Needed: 1,500 a year, for a belt drive that turns a door.

- Job: takes torque from a worm wheel to a clutch rotor, and carries a pulley that can turn freely on it.
- Datum: the shaft's lower end, z = 0. Nothing may stand above z = 120.
- Bearings 17 mm bore, 12 wide: z = 0 to 12 and 44 to 56.
- Wheel: 20 mm bore with a keyway for a 6 x 6 x 14 key, z = 17 to 35; above it a loose ring of 20.1 bore to z = 43 and 17 mm shims to the bearing.
- Seal lip on 17 mm, between z = 58 and 64.
- Clutch rotor: 17 mm bore with a keyway for a 5 x 5 x 14 key, z = 68 to 84. Pulley bearings: 17 mm bore, z = 92.5 to 99.5 and 107.5 to 114.5, then 1 mm of shims. Loose sleeves and shims fill the gaps under both bearings. All come off upward by hand.
- Loads: 12 N m; belt pull of 400 N, 471 N at starts, at z = 107; 300 N downward. 67.5 r/min, both ways.

The belt hangs 57 mm beyond the upper bearing, so bending is greatest there: 471 x 57 / 482 mm³ = 56 MPa on 17 mm. C45 carries that easily without hardening. The seal lip is another matter: its track should have at least 45 HRC, and plain C45 has under 20, so the lip would wear a groove into it. So z = 57 to 64 is hardened by induction to 45 HRC or more, and then ground. The hard band stops 3 mm short of the circlip groove under the rotor. The shaft is turned and its seats are ground.

A 24 mm collar from z = 12 to 17 separates the lower bearing from the wheel, and passes the downward load to the bearing. Both 6203 seats are 0.01 over 17 mm for a press fit. Above z = 56 the shaft is 0.01 under, so rotor and pulley slide off by hand.

Keyways 6 and 5 mm wide take the torque in both directions. Circlip grooves of 16.2 mm lie under the rotor and above the pulley's shims. At the lower one the start load gives 46 MPa before the notch is counted. The sharp groove about triples that, to 138 MPa, which makes it the shaft's weakest section; C45 bears about 250 MPa in rotating bending, so it holds.

The top end is at z = 118. Both ends have a centre hole, 4 mm countersink, 2 mm drill and 4 mm deep, so the shaft is turned and ground between centres.

The model, in CadQuery:

```python
"""Output shaft."""

import cadquery as cq
from math import hypot, radians, tan

AXIS_Z = 46  # height of the worm's axis over the end of the gearbox's mounting pilot, 2.5 below the mounting face; LOW_BEARING_Z, the shaft's lower end, is measured from the pilot's end too
EDGE = 0.5
K6 = 0.01
H6 = 0.01
B6203 = (17, 40, 12)
B6903 = (17, 30, 7)  # pulley bearings: bore, outside, width
CLIP_17 = (16.2, 1, 1.1)
SHIM = (17, 24, 1)
WHEEL_KEY, ROTOR_KEY = (6, 14, 3.5, 2.8), (5, 14, 3, 2.3)  # DIN 6885 A: width, length, depth in shaft and in hub
WHEEL_W = 15
WHEEL_L = 26
WHEEL_BORE = 20
WHEEL_DISH = 8
HOUSING_LOW = -25
HOUSING_TOP = 19.5
SEAT_TOP = WHEEL_W / 2 + SHIM[2] + B6203[2]
FLANGE_TOP = AXIS_Z + HOUSING_LOW
LOW_BEARING_Z = FLANGE_TOP - 10.5
FIELD_Z = AXIS_Z + HOUSING_TOP
ROTOR_Z = FIELD_Z + 13
ROTOR_H = 16
SPACER_L = 8
SLEEVE_L = 7.5
PULLEY_BEARING_Z = ROTOR_Z + ROTOR_H + SHIM[2] + SLEEVE_L
TOP_BEARING_Z = PULLEY_BEARING_Z + B6903[2] + SPACER_L
TOP_CLIP_Z = TOP_BEARING_Z + B6903[2] + SHIM[2]
SHAFT_TOP, CENTRE_HOLE = TOP_CLIP_Z + 2.5, (4, 2, 4)  # countersink, drill, depth
SHAFT_L, SHAFT_COLLAR = SHAFT_TOP - LOW_BEARING_Z, 24
WHEEL_Z = AXIS_Z + WHEEL_W / 2 - WHEEL_L
SHAFT_COLLAR_Z, SHAFT_WHEEL_Z, SHAFT_NECK_Z = B6203[2], WHEEL_Z - LOW_BEARING_Z, WHEEL_Z + WHEEL_L - 0.5 - LOW_BEARING_Z
SHAFT_SEAT_Z = AXIS_Z + SEAT_TOP - LOW_BEARING_Z  # above the upper bearing, rotor and pulley slide on and off by hand
# The seal lip's track, z = 57 to 64, is induction-hardened to 45 HRC or more, then ground
SHAFT_OUT = [(B6203[0] + K6, 0, EDGE), (B6203[0] + K6, SHAFT_COLLAR_Z), (SHAFT_COLLAR, SHAFT_COLLAR_Z, 0.3), (SHAFT_COLLAR, SHAFT_WHEEL_Z, 0.3), (WHEEL_BORE - H6, SHAFT_WHEEL_Z),
             (WHEEL_BORE - H6, SHAFT_NECK_Z, EDGE), (B6203[0] + K6, SHAFT_NECK_Z), (B6203[0] + K6, SHAFT_SEAT_Z), (B6203[0] - H6, SHAFT_SEAT_Z), (B6203[0] - H6, SHAFT_L, EDGE)]
SHAFT_GROOVES = [(CLIP_17[0], z - LOW_BEARING_Z, CLIP_17[2]) for z in (ROTOR_Z - CLIP_17[1], TOP_CLIP_Z + CLIP_17[1] - CLIP_17[2])]
WHEEL_KEY_Z, ROTOR_KEY_Z = WHEEL_Z + (WHEEL_L - WHEEL_DISH) / 2 + 0.5, ROTOR_Z + ROTOR_H / 2


def corners(contour):
    """A turned contour as (radius, z) points, with its chamfers worked out. Its two ends run into the end faces."""
    pts = [(p[0] / 2, p[1]) for p in contour]
    pts = [(pts[0][0] - 1, pts[0][1]), *pts, (pts[-1][0] - 1, pts[-1][1])]
    out = []
    for before, here, after, corner in zip(pts, pts[1:], pts[2:], contour):
        if len(corner) == 2:
            out.append(here)
            continue
        for other in (before, after):
            share = corner[2] / hypot(other[0] - here[0], other[1] - here[1])
            out.append((here[0] + (other[0] - here[0]) * share, here[1] + (other[1] - here[1]) * share))
    return out


def turned(points):
    return cq.Workplane("XZ").polyline(points).close().revolve(360, (0, 0, 0), (0, 1, 0))


def centre_hole(sink, drill, depth):
    return turned([(0, 0), (sink / 2, 0), (drill / 2, -(sink - drill) / 2 / tan(radians(30))), (drill / 2, -depth), (0, -depth - drill / 2 * tan(radians(31)))])


shaft = turned([(0, 0), *corners(SHAFT_OUT), (0, SHAFT_L)])

for diameter, z, width in SHAFT_GROOVES:
    shaft = shaft.cut(cq.Workplane("XY", origin=(0, 0, z)).circle(diameter / 2 + 3).circle(diameter / 2).extrude(width))

for key, diameter, z in ((WHEEL_KEY, WHEEL_BORE, WHEEL_KEY_Z), (ROTOR_KEY, B6203[0], ROTOR_KEY_Z)):
    keyway = (
        cq.Workplane("YZ", origin=(diameter / 2 - key[2], 0, z - LOW_BEARING_Z))
        .slot2D(key[1], key[0], 90)
        .extrude(key[0])
    )
    shaft = shaft.cut(keyway)

# a centre hole in each end
hole = centre_hole(*CENTRE_HOLE)
shaft = shaft.cut(hole.translate((0, 0, SHAFT_L))).cut(hole.rotate((0, 0, 0), (1, 0, 0), 180))

result = shaft
```
